Arm of a folding pocket quadcopter: it carries one motor and swings 115° about an upright pivot. Origin on the pivot, +x along the arm, ground z 0, millimetres.

- Pivot post: 6.1 across at its foot and 6.0 at its top, z 11.4 to 16.4. Round the pivot the body leaves z 11.4 to 18.4, and radius 4.3 at the back.
- The body's stops suit a web 5 wide.
- A sprung nose on the body, at 306° with the arm open, presses inward to radius 3.65 between z 15.2 and 16.4. The arm must click at both ends of its swing.
- Motor: 6 × 14, inserted from below, axis x 15.4, top z 22.1. The propeller's hub starts at z 23.6.
- A cap 8.2 across closes the motor's housing from below at z 15.3. Its latch window, on the far side, is 2.4 wide with its upper edge at z 17.1. Its tongue, 2.7 wide, closes the web from below, and has a notch of radius 0.55 in each side at x 8.3.
- Two 0.45 leads run from motor to pivot, round a collar 5 across on top of the post, and out at 180° with the arm open, where the body grips them between z 17.7 and 18.05.
- 0.12 N thrust; 1.5 m falls.
- Straight-opening mould; 800,000 a year.

Thrust bends the arm by only 0.12 N × 15.4 mm = 1.8 N mm, so falls decide the section. The web is a channel, 5 mm wide and 6.8 deep, with walls of about 1.05 mm and its open side down. It is stiff for its weight and hides the leads.

ABS is injection moulded along the two bores. One core forms both, which keeps motor and pivot parallel. The pivot bore tapers with the post, from 6.3 mm at the foot to 6.2, for 0.2 mm of play all the way up. Two V grooves in the barrel, 115 degrees apart, receive the nose. Their floor lies at radius 3.9, so the nose still presses by 0.25 mm when home.

Four crush ribs in the closed collar grip the can with 0.04 mm of interference, and a 1 mm lid stops it at z 22.1. Four windows above the collar bare the can to the air. A catch 2.2 mm wide holds the cap's latch. A notch lets the leads into the barrel, and a lowered rim passes under them where they leave it, as the arm turns.

The model, in CadQuery:

```python
"""Arm."""

import math
import cadquery as cq

LINK_WALL = 1.05  # of the web, which takes the knocks
DRAFT = 0.6
SHUT_OFF = 3.5  # draft where steel shuts on steel
PLAY = 0.1
BLEND, ROOT_R = 0.3, 0.5  # in inside corners, and at the roots that bend in a crash
ARM_LENGTH = 15.4
FOLD = 115  # anticlockwise from above
DECK_Z = 11.4
SEAM_Z = 14.7
EAR_Z = 18.4
ARM_Z, ARM_TOP = DECK_Z + PLAY, EAR_Z - PLAY
BARREL_R, BORE_R = 4.2, 3.15
DETENT_ANGLE = 306
DETENT_TIP = 3.65
DETENT_FLAT = 0.3
DETENT_RAMP, DETENT_BACK = 15, 45  # flanks toward the spring wall's root and its end; folding drags the wall onto the barrel, so a steep ramp would lock
DETENT_PRELOAD, DETENT_CREST = 0.25, (15.2, 16.4)  # the nose is drawn free, so far into the groove's floor
WIRE_SLOT_W, WIRE_SILL_Z, WIRE_RIM_Z, WIRE_RIM_ANGLES = 2.4, 16.5, 17.6, (42, 190)
LEAD_IN = 0.3
WEB_W = 5
POD_R, POD_TOP_R, POD_SEAM_Z, POD_TOP = 4.1, 4.0, 15.3, 23.1
WINDOW_ANGLE, WINDOW_Z, SHAFT_HOLE_R = 54, 19.1, 1.2
CATCH_W, CATCH_OUT, CATCH_Z = 2.2, 4.8, 16.9
KEY_X, KEY_R = 8.3, 0.5  # keys in the web that locate the cap's tongue
MOTOR_D = 6
MOTOR_TOP = POD_TOP - 1
MOTOR_BORE_R = MOTOR_D / 2 + 0.02
GRIP_RIB_R = 0.4
GRIP_RIB_IN = MOTOR_D / 2 - 0.02
LEAN = math.tan(math.radians(DRAFT))
SHUT_LEAN = math.tan(math.radians(SHUT_OFF))


def polar(radius, angle):
    return radius * math.cos(math.radians(angle)), radius * math.sin(math.radians(angle))


def turned(profile, x=0):
    """The solid of an (r, z) outline turned about an upright axis at x."""
    return cq.Workplane("XZ").polyline([(x + r, z) for r, z in profile]).close().revolve(360, (x, 0), (x, 1))


def sector(angle, z, grow=0):
    """The plan at z of a wedge about +X, with both sides moved out by grow."""
    cos, sin = polar(1, angle / 2)
    near, far = SHAFT_HOLE_R, 2 * POD_R
    near_y, far_y = (grow + near * sin) / cos, (grow + far * sin) / cos
    return cq.Wire.makePolygon([(near, -near_y, z), (far, -far_y, z), (far, far_y, z), (near, near_y, z)], close=True)


def detent_vee(tip, z):
    """A wedge that points at the pivot from +X, with its ramp toward -Y and its steep back toward +Y."""
    start, end = cq.Vector(tip, -DETENT_FLAT / 2, z), cq.Vector(tip, DETENT_FLAT / 2, z)
    ramp, back = start + cq.Vector(*polar(2.1, DETENT_RAMP - 90)), end + cq.Vector(*polar(1.2, 90 - DETENT_BACK))
    return cq.Wire.makePolygon([start, ramp, back, end], close=True)


def wire_channel():
    """The hollow of the web, open below."""
    start, end, ceiling = BARREL_R - PLAY / 2, ARM_LENGTH - POD_R, ARM_TOP - LINK_WALL
    half = WEB_W / 2 - LINK_WALL
    top_half = half - (ceiling - ARM_Z) * LEAN
    section = (
        cq.Workplane("YZ")
        .polyline([(-half, ARM_Z), (half, ARM_Z), (top_half, ceiling), (-top_half, ceiling)])
        .close()
        .extrude(ARM_LENGTH)
        .edges("|X and >Z")
        .fillet(BLEND)
    )
    return (
        cq.Workplane("XZ")
        .polyline([(start, ARM_Z), (end + 1, ARM_Z), (end + 1, POD_SEAM_Z), (end, POD_SEAM_Z), (end - PLAY, ceiling), (start + 2 * PLAY, ceiling), (start + PLAY, WIRE_SILL_Z)])
        .close()
        .extrude(WEB_W, both=True)
        .intersect(section)
    )


def cap_room():
    """The room that the web leaves for the pod cap."""
    top_r = POD_R + PLAY / 2
    return turned([(0, ARM_Z), (top_r + (POD_SEAM_Z - ARM_Z) * SHUT_LEAN, ARM_Z), (top_r, POD_SEAM_Z), (0, POD_SEAM_Z)], ARM_LENGTH)


def round_pod(body):
    """Four copies of a body, turned about the pod's axis."""
    return [body.rotate((ARM_LENGTH, 0, 0), (ARM_LENGTH, 0, 1), angle) for angle in (45, 135, 225, 315)]


def cage_windows():
    """Four windows round the top of the pod, in which the motor's can shows. They narrow inward, so that each post holds the lid by a neck 1.2 wide at its narrowest."""
    sill_r, height = GRIP_RIB_IN - PLAY / 2, POD_TOP - WINDOW_Z
    wedge = cq.Solid.makeLoft([sector(WINDOW_ANGLE, WINDOW_Z), sector(WINDOW_ANGLE, POD_TOP, height * SHUT_LEAN)], True)
    core = turned([(0, WINDOW_Z), (sill_r, WINDOW_Z), (sill_r - height * SHUT_LEAN, POD_TOP), (0, POD_TOP)], ARM_LENGTH)
    return [window.cut(core) for window in round_pod(cq.Workplane(obj=wedge).translate((ARM_LENGTH, 0, 0)))]


def make_arm():
    sill_r, mouth_r = BORE_R - (WIRE_SILL_Z - ARM_Z) * LEAN, MOTOR_BORE_R + (MOTOR_TOP - POD_SEAM_Z) * LEAN
    groove_r = DETENT_TIP + DETENT_PRELOAD
    catch = turned([(0, POD_SEAM_Z), (POD_R - 2 * PLAY, POD_SEAM_Z), (CATCH_OUT, CATCH_Z - LEAD_IN), (CATCH_OUT, CATCH_Z), (0, CATCH_Z)], ARM_LENGTH).intersect(
        cq.Workplane("XY", origin=(ARM_LENGTH + POD_R, 0, POD_SEAM_Z)).box(POD_R, CATCH_W, CATCH_Z - POD_SEAM_Z, centered=(True, True, False))
    )
    groove = cq.Workplane(obj=cq.Solid.makeLoft([detent_vee(groove_r + (DETENT_CREST[1] - z) * LEAN, z) for z in (SEAM_Z - LEAD_IN, ARM_TOP)], True))

    # Barrel, web and pod
    barrel = turned([(0, ARM_Z), (BARREL_R, ARM_Z), (BARREL_R - (ARM_TOP - ARM_Z) * LEAN, ARM_TOP), (0, ARM_TOP)])
    web = cq.Workplane("XY", origin=(ARM_LENGTH / 2, 0, ARM_Z)).rect(ARM_LENGTH, WEB_W).extrude(ARM_TOP - ARM_Z, taper=DRAFT)
    arm = (
        barrel.union(web)
        .edges()
        .filter(lambda edge: edge.Length() > WEB_W and abs(abs(edge.Center().y) - WEB_W / 2) < PLAY and 0 < edge.Center().x < BARREL_R)
        .fillet(ROOT_R)
    )
    arm = arm.cut(cap_room())
    arm = arm.union(turned([(0, POD_SEAM_Z), (POD_R, POD_SEAM_Z), (POD_TOP_R, POD_TOP - LEAD_IN), (POD_TOP_R - LEAD_IN, POD_TOP), (0, POD_TOP)], ARM_LENGTH))
    arm = arm.union(catch)  # for the cap's loop

    # Bearing bore, motor bore and windows
    arm = arm.cut(turned([(0, ARM_Z), (BORE_R + 2 * PLAY, ARM_Z), (BORE_R, ARM_Z + LEAD_IN), (sill_r, WIRE_SILL_Z), (BORE_R, ARM_TOP), (0, ARM_TOP)]))
    arm = arm.cut(turned([(0, POD_SEAM_Z), (mouth_r + 2 * PLAY, POD_SEAM_Z), (mouth_r, POD_SEAM_Z + LEAD_IN), (MOTOR_BORE_R, MOTOR_TOP),
                          (SHAFT_HOLE_R, MOTOR_TOP), (SHAFT_HOLE_R, POD_TOP), (0, POD_TOP)], ARM_LENGTH))
    for window in cage_windows():
        arm = arm.cut(window)

    # A crush rib under each window grips the can
    rib = turned([(0, POD_SEAM_Z + LEAD_IN), (GRIP_RIB_R - 2 * PLAY, POD_SEAM_Z + LEAD_IN), (GRIP_RIB_R, POD_SEAM_Z + 1), (GRIP_RIB_R, WINDOW_Z), (0, WINDOW_Z)],
                 ARM_LENGTH + GRIP_RIB_IN + GRIP_RIB_R)
    for grip_rib in round_pod(rib):
        arm = arm.union(grip_rib)

    # Way of the leads: channel, notch into the barrel, and a low rim that passes under them as the arm folds
    arm = arm.cut(wire_channel())
    arm = arm.cut(
        cq.Workplane("XY", origin=(BARREL_R + 2 * PLAY - 1, 0, WIRE_SILL_Z)).box(2, WIRE_SLOT_W, ARM_TOP - WIRE_SILL_Z, centered=(True, True, False))
    )
    key = turned([(0, ARM_Z), (KEY_R - PLAY, ARM_Z), (KEY_R, ARM_Z + LEAD_IN), (KEY_R + PLAY, ARM_TOP - LINK_WALL), (0, ARM_TOP - LINK_WALL)], KEY_X)
    for side in (-1, 1):
        arm = arm.union(key.translate((0, side * (WEB_W / 2 - LINK_WALL), 0)))
    first, last = WIRE_RIM_ANGLES
    arm = arm.cut(
        cq.Workplane("XY", origin=(0, 0, WIRE_RIM_Z))
        .polyline([(0, 0), *[polar(2 * BARREL_R, angle) for angle in (first, (first + last) / 2, last)]])
        .close()
        .extrude(ARM_TOP - WIRE_RIM_Z)
    )

    # Grooves of the detent, open and folded
    for turn in (0, FOLD):
        arm = arm.cut(groove.rotate((0, 0, 0), (0, 0, 1), DETENT_ANGLE - turn))
    return arm


result = make_arm()
```
